A 170 g stereo camera must look out through a robot's nose, with its back 132 mm ahead of the chassis front wall. Heights are from the ground, widths from the centreline. The camera takes M4 screws 30 mm either side, at 137 mm. The wall has M4 threads 110 mm either side, at 124 and 150 mm. Between them a rocking hub and its pivot need the middle 80 mm of width free, two cable ways in the wall, with their rubber edging, need the middle 179 mm free at the wall, and a moving beam close to the wall rises to 114 mm. Above, a 3 mm floor plate with its underside at 161 mm overhangs the wall and needs support against a hand's 200 N. 150 are made a year.

The bracket has to bridge the moving hub, so I shape it as a top hat: two feet on the wall, two legs forward, and a front panel for the camera. It is 3 mm S235, laser-cut with four bends and zinc plated. The legs stand 184 mm apart inside, well clear of the hub and 2.5 mm outside the cable ways' edging on each side, and reach 129 mm forward; the panel's thickness makes up the 132. The strip is 46 mm broad and spans 115 to 161 mm in height. Its lower edge thus clears the beam, and its upper edge touches the floor plate and carries it. On edge the legs are stiff: 100 N × 129 mm / 1058 mm³ = 12 MPa each. Two screws in each foot keep the bracket from tilting. The feet set the sheet's thickness: tilting about its lower edge, the bracket pulls each upper screw with 12 900 N mm / 35 mm = 370 N. Over the 13 mm from screw head to leg, on some 28 mm of the foot's height, that gives 370 × 13 / (28 × 3² / 6) = 115 MPa, and S235 yields at 235. In 2 mm sheet the feet would see 268 MPa and bend for good.

The part in build123d (millimetres):

```python
"""Camera bracket. Its upper edge also bears the floor plate's overhang.

z runs forward from the wall's front face; y points up, and y = 0 lies 138 above the ground.
"""

from build123d import *

SIDES = (1, -1)
BASE = (Align.CENTER, Align.CENTER, Align.MIN)


def both(*points):
    """Each point and its twin on the other side."""
    return [(s * x, *rest) for s in SIDES for x, *rest in points]


WAIST_Z = 164
WINDOW_Z = 137
CORE_T = 3
SLOT_FLOOR_Z = WAIST_Z - CORE_T
PLATE = 6
FRONT_Y = -200
SHEET = 3  # in 2 the feet would yield under a hand on the floor plate
CAMERA_Y, CAMERA_SCREWS = -338, both((30, WINDOW_Z))
CAMERA_BRACKET, CAMERA_FEET = (92, 120, 46), both((110, 124), (110, 150))
FAN = 60
CLEAR = {3: 3.4, 4: 4.5, 5: 5.5, 6: 6.6, 8: 9}


def shifted(origins, points):
    return [(a + x, b + y) for a, b in origins for x, y in points]


def polygon(points):
    return Face(Wire.make_polygon([(x, y, 0) for x, y in points]))


def outline(points, radius=0):
    """A face through points, with rounded corners, looking up."""
    face = polygon(points)
    face = face if face.normal_at().Z > 0 else polygon(points[::-1])
    return face.fillet_2d(radius, face.vertices()) if radius else face


def folded(points, t, radius):
    """The section of a bent strip: one face runs through points, the metal lies to its left, radius is inside each bend."""
    line = [Vector(*p) for p in points]
    ways = [(b - a).normalized() for a, b in zip(line, line[1:])]
    pairs = list(zip([ways[0], *ways], [*ways, ways[-1]]))
    other = [p + Vector(0, 0, 1).cross(a + b) * (t / (1 + a.dot(b))) for p, (a, b) in zip(line, pairs)]
    face = outline([(p.X, p.Y) for p in line + other[::-1]])
    for p, q, (a, b) in list(zip(line, other, pairs))[1:-1]:
        inner, outer = (q, p) if a.cross(b).Z > 0 else (p, q)
        for corner, r in ((outer, radius + t), (inner, radius)):
            face = face.fillet_2d(r, [face.vertices().sort_by_distance(corner)[0]])
    return face


def hat(half, end, height, t):
    """A top-hat section: its feet lie on y = 0, and it is 2 x half wide and height high inside."""
    return folded([(-end, 0), (-half, 0), (-half, height), (half, height), (half, 0), (end, 0)], t, t)


def rod(d, z0, z1, points=((0, 0),), mode=Mode.ADD):
    with Locations(*[(x, y, z0) for x, y in points]):
        Cylinder(d / 2, z1 - z0, align=BASE, mode=mode)


def hat_bracket(sizes, height, feet, screw, top=(), top_d=0, fans=()):
    """A top-hat of sheet that stands on z = 0, with holes in its feet and its top, and windows for fans."""
    half, end, breadth = sizes
    with BuildPart() as bracket:
        extrude(Plane.XZ * hat(half, end, height, SHEET), breadth / 2, both=True)
        rod(CLEAR[screw], 0, SHEET, feet, Mode.SUBTRACT)
        if top:
            rod(top_d, height, height + SHEET, top, Mode.SUBTRACT)
        if fans:
            with BuildSketch(Plane.XY.offset(height)):
                with Locations(*fans):
                    RectangleRounded(FAN + 2, FAN + 2, 5)
            extrude(amount=SHEET, mode=Mode.SUBTRACT)
    return bracket.part


CAMERA_BRACKET_Z = SLOT_FLOOR_Z - CAMERA_BRACKET[2] / 2

lower = [(0, -CAMERA_BRACKET_Z)]

result = hat_bracket(CAMERA_BRACKET, FRONT_Y - PLATE - CAMERA_Y - SHEET, shifted(lower, CAMERA_FEET), 4, shifted(lower, CAMERA_SCREWS), CLEAR[4])
```
